Design the steel face that carries a ring coil's flux to six poles round a rotor. One design serves three places in each motor, so 900,000 a year. Angles are from the key position, anticlockwise as seen from the side on which the poles stand.

- Rotor: Ø24.2, to be approached to 0.4 mm.
- Poles: centred at 7.5° and every 60° on. Six poles of the opposite face stand midway between them, 5 mm wide at the root and 3.2 at the tip. That face is 9.25 mm away.
- Coil former: bore Ø27.6, outside the poles.
- Can: bare steel bore Ø48.00. Flux and earth current must cross here, with no fastener.
- Keys: in two places, a pair of plastic blocks, together 13.9 wide, from 19.7 to 21.2 mm out at 0°. In the third, pegs Ø3.1 at radius 18.3, at 97.5° and 277.5°.
- Lead guard: in the two places with blocks, rubber 13 wide at 0°, from 22.9 mm out to the can.

Flux has to turn from a flat face into upright poles, so the plate and its claws are one piece of 1 mm soft steel DC01, from a progressive die.

The claws bend up from the inner edge and stand with their inner faces at radius 12.5, which gives the 0.4 mm gap. Lying flat, they point at the centre and end at radius 5.4, where six still fit side by side. Bent, they rise 7.7 mm above the plate and stop 1.6 short of the opposite face. They taper from 5 to 3.2 mm like their neighbours, so the space between claws stays about 2.6 mm, over six times the air gap, and little flux leaks across.

Between the claws the bore is cut back 0.75 mm behind the bend lines. The outside is Ø48.08, a press fit. A notch 14 wide, open at the rim, takes the blocks and clears the lead guard, and two Ø3.2 holes take the pegs, so one die serves all three places.

The part in OpenSCAD (millimetres):

```openscad
// Pole plate.

$fn = 96;
eps = 0.01;

SHEET = 1.0;
BEND_R = 0.5;
BEND_K = 0.4;
BEND_ARC = (BEND_R + BEND_K * SHEET) * PI / 2;
PLATE_FIT = 0.08;
CAN_R = 25.0;
PEG_ANGLE = 15;
PEG_R = 18.3;
PEG_HOLE_D = 3.2;
CLAWS = 6;
CLAW_R = 12.5;
CLAW_ROOT_W = 5.0;
CLAW_TIP_W = 3.2;
WINDOW_R = 20.6;
POLE_PITCH = 180 / CLAWS;
CLAW_H = WINDOW_R - CLAW_R - BEND_ARC + 2 * BEND_R + SHEET;  // from the underside; as tall as the can's own poles, which are cut from its floor out to WINDOW_R
LEAD_ANGLE = PEG_ANGLE + 2.25 * POLE_PITCH;
BLOCK_X = 19.7;
BLOCK_W = 7.0;
PLATE_R = CAN_R - SHEET + PLATE_FIT / 2;
PLATE_BORE_R = 14.75;
PLATE_NOTCH_X = BLOCK_X - 0.3;
CLAW_ROOT_R = CLAW_R + SHEET + BEND_R;
PLATE_HOLE_ANGLE = PEG_ANGLE - LEAD_ANGLE - POLE_PITCH / 2;

// A tab that leaves a sheet lying on z = 0 at x = 0, toward +x, and is bent upright.
// Its flat root reaches back into the sheet.
module bent_tab(root_w, tip_w, height) {
    outer = BEND_R + SHEET;
    root = 2 * SHEET;
    step = 90 / 24;
    intersection() {
        // the bent sheet from the side
        rotate([90, 0, 0])
            linear_extrude(root_w + 2 * eps, center = true)
                polygon([
                    [-root, 0],
                    for (a = [-90:step:0]) [outer * cos(a), outer + outer * sin(a)],
                    [outer, height + eps],
                    [BEND_R, height + eps],
                    for (a = [0:-step:-90]) [BEND_R * cos(a), outer + BEND_R * sin(a)],
                    [-root, SHEET]
                ]);
        // its outline from the front
        translate([-root - eps, 0, 0])
            rotate([90, 0, 90])
                linear_extrude(root + outer + 2 * eps)
                    polygon([
                        [-root_w / 2, -eps],
                        [root_w / 2, -eps],
                        [root_w / 2, outer],
                        [tip_w / 2, height],
                        [-tip_w / 2, height],
                        [-root_w / 2, outer]
                    ]);
    }
}

module plate() {
    linear_extrude(SHEET)
        difference() {
            circle(PLATE_R, $fn = 360);
            circle(PLATE_BORE_R, $fn = 360);
            for (i = [0:1])
                rotate(PLATE_HOLE_ANGLE + i * 180)
                    translate([PEG_R, 0])
                        circle(d = PEG_HOLE_D);
            translate([PLATE_NOTCH_X, -BLOCK_W])
                offset(r = BEND_R)
                    offset(delta = -BEND_R)
                        square([CAN_R, 2 * BLOCK_W]);
        }
    for (i = [0:CLAWS - 1])
        rotate(POLE_PITCH / 4 + i * 360 / CLAWS)
            translate([CLAW_ROOT_R, 0, 0])
                rotate(180)
                    bent_tab(CLAW_ROOT_W, CLAW_TIP_W, CLAW_H);
}

plate();
```
